- Keeps chips and carton crumbs of 1 mm and more out of a vacuum ejector, whose rubber flaps open by less than 2 mm.
- Lies on the flat top of the ejector's block, 50 mm wide and 124 mm long. Datum: the centre of that face.
- The block has three suction chambers, each 44 mm across by 27 mm along, centred at 0 and ±34 mm along.
- Four M3 tapped holes at ±20 mm across and ±17 mm along.
- Behind it, twelve round windows of 6 mm take in the air. The screen mustn't be the tighter passage.
- 12 mm of free height above the block.
- Dry air with paper dust; suction pulls the part onto the block.
- 500 a year.

The twelve windows total 12 x 28.3 = 339 mm², so the screen needs clearly more than that. I cut 17 slits over each chamber, 0.8 x 13 mm at 2 mm pitch. The 51 slits open about 523 mm², half as much again, and 0.8 mm stops a 1 mm crumb.

Slits suit a laser better than hundreds of round holes: fewer pierces for the same area. The 1.2 mm bars between them are only 13 mm long, so 0.5 mm stainless 304 is stiff enough, and it sheds no rust into the ejector.

The sheet is 49 x 102 mm with 3 mm corners. It covers all three chambers and stays inside the block's edges. Four 3.4 mm holes clear the M3 screws. It stays flat, with no bends.

CAD program (CadQuery, mm):

```python
"""Screen."""

import cadquery as cq

CLEAR_M3 = 3.4
BLOCK_L = 124
CHAMBER_PITCH = 34
SCREEN_W, SCREEN_L, SCREEN_T, SCREEN_R, SCREEN_AT = 49, 102, 0.5, 3, BLOCK_L / 2
CHAMBERS = [SCREEN_AT + k * CHAMBER_PITCH for k in (-1, 0, 1)]
SCREEN_SCREWS = [(x, side * CHAMBER_PITCH / 2) for x in (-20, 20) for side in (-1, 1)]
SLIT_W, SLIT_L, SLIT_PITCH, SLITS = 0.8, 13, 2, 17

screen = (
    cq.Workplane("XY")
    .box(SCREEN_W, SCREEN_L, SCREEN_T, centered=(True, True, False))
    .edges("|Z")
    .fillet(SCREEN_R)
    .faces(">Z")
    .workplane(origin=(0, 0, SCREEN_T))
    .pushPoints(SCREEN_SCREWS)
    .hole(CLEAR_M3)
    .faces(">Z")
    .workplane(origin=(0, 0, SCREEN_T))
    .rarray(SLIT_PITCH, CHAMBER_PITCH, SLITS, len(CHAMBERS))
    .slot2D(SLIT_L, SLIT_W, 90)
    .cutThruAll()
)

result = screen
```
